- Covers the left side of a drilling rig's power pack. One person lifts it off for service.
- x runs rearward, heights are from the floor, and y is the distance from the centreline.
- The deck is at 612 mm. The rig's side, at y = 500 mm, must not be passed by the sheet.
- The hood rail's outer face is at y = 445 mm, with M8 threads at x = 230 and 1,080 mm, 1,463 mm high. The lid's edge hangs down to 1,488 mm.
- The opening to cover runs from about x = 50 to 1,110 mm.
- A flush latch sits at x = 615 mm, 688 mm high. Its body is 46 × 62 mm, with M6 screws 48 mm above and below.
- The crew wants to look inside with the door shut.
- Knocks from stones, spray; 60 a year.

To be lifted by one person it has to be sheet: 3 mm DC01, about 21 kg. It is cut by laser and folded at two lines, which step it in from the rig's side to the hood rail. The folds also stiffen the 1,060 mm length, so it needs no welded frame.

The face stands upright to 1,340 mm, slopes in to 1,440 mm and ends in a flange against the rail. Two 9 mm holes there take the M8 screws, and the latch holds the bottom. Gaps of 4 mm keep it clear of the deck and the lid.

The latch has a 48 × 64 mm opening, 1 mm clear all round. A long slot and a 90 mm round hole are the sight windows. The upper front corner is cut away at a slope.

CAD program (CadQuery, mm):

```python
"""Left door."""

import math
import cadquery as cq

CLEAR = {5: 5.5, 6: 6.6, 8: 9, 10: 11, 12: 13.5, 16: 17.5, 20: 22}
HALF = 500  # half the width over the tracks
DECK = 612
HOOD_RAIL_Y = 445
LID_TOP = 1544
LID_LOW = 1488
DOOR_FRONT, DOOR_REAR, DOOR_T, DOOR_CREASE = 48, 1108, 3, 1340
DOOR_BOLTS, LATCH_X, LATCH_Z = [(230, 1463), (1080, 1463)], 615, 688
LATCH_BOLTS = [(0, -48), (0, 48)]

BEND_R = 4  # inside radius of the bends
BEND_TOP = 1440
THROUGH = HALF + 1


def along_edges(*points):
    """Selects the bend edges that run through the given points in y and z."""
    middle = (DOOR_FRONT + DOOR_REAR) / 2
    first, second = [cq.selectors.NearestToPointSelector((middle, y, z)) for y, z in points]
    return first + second


def make_left_door():
    half_t = DOOR_T / 2
    out, top = -(HALF - half_t), -(HOOD_RAIL_Y + half_t)

    # the folded sheet, drawn in y and z
    lean = half_t * math.tan(math.atan2(top - out, BEND_TOP - DOOR_CREASE) / 2)
    crease_outside = (out - half_t, DOOR_CREASE + lean)
    crease_inside = (out + half_t, DOOR_CREASE - lean)
    top_inside = (top - half_t, BEND_TOP + lean)
    top_outside = (top + half_t, BEND_TOP - lean)
    body = (
        cq.Workplane("YZ")
        .workplane(offset=DOOR_FRONT)
        .polyline([
            (out - half_t, DECK + 4),
            crease_outside,
            top_inside,
            (top - half_t, LID_LOW - 4),
            (top + half_t, LID_LOW - 4),
            top_outside,
            crease_inside,
            (out + half_t, DECK + 4),
        ])
        .close()
        .extrude(DOOR_REAR - DOOR_FRONT)
        .edges(along_edges(crease_outside, top_outside))
        .fillet(BEND_R + DOOR_T)
        .edges(along_edges(crease_inside, top_inside))
        .fillet(BEND_R)
    )

    corner = (
        cq.Workplane("XZ")
        .polyline([
            (DOOR_FRONT - 1, 1180),
            (DOOR_FRONT + 42, DOOR_CREASE - 8),
            (DOOR_FRONT + 42, LID_TOP),
            (DOOR_FRONT - 1, LID_TOP),
        ])
        .close()
        .extrude(THROUGH)
    )

    # sight windows
    windows = (
        cq.Workplane("XZ")
        .pushPoints([((750 + 1015) / 2, (1242 + 1282) / 2)])
        .slot2D(1015 - 750, 1282 - 1242)
        .extrude(THROUGH)
    )
    round_window = cq.Workplane("XZ").pushPoints([(982, 1170)]).circle(90 / 2).extrude(THROUGH)

    latch = (
        cq.Workplane("XZ")
        .center(LATCH_X, LATCH_Z)
        .rect(48, 64)
        .extrude(THROUGH)
        .edges("|Y")
        .fillet(4)
    )

    door_bolts = cq.Workplane("XZ").pushPoints(DOOR_BOLTS).circle(CLEAR[8] / 2).extrude(THROUGH)
    latch_bolts = (
        cq.Workplane("XZ")
        .center(LATCH_X, LATCH_Z)
        .pushPoints(LATCH_BOLTS)
        .circle(CLEAR[6] / 2)
        .extrude(THROUGH)
    )

    return (
        body.cut(corner)
        .cut(windows)
        .cut(round_window)
        .cut(latch)
        .cut(door_bolts)
        .cut(latch_bolts)
    )


result = make_left_door()
```
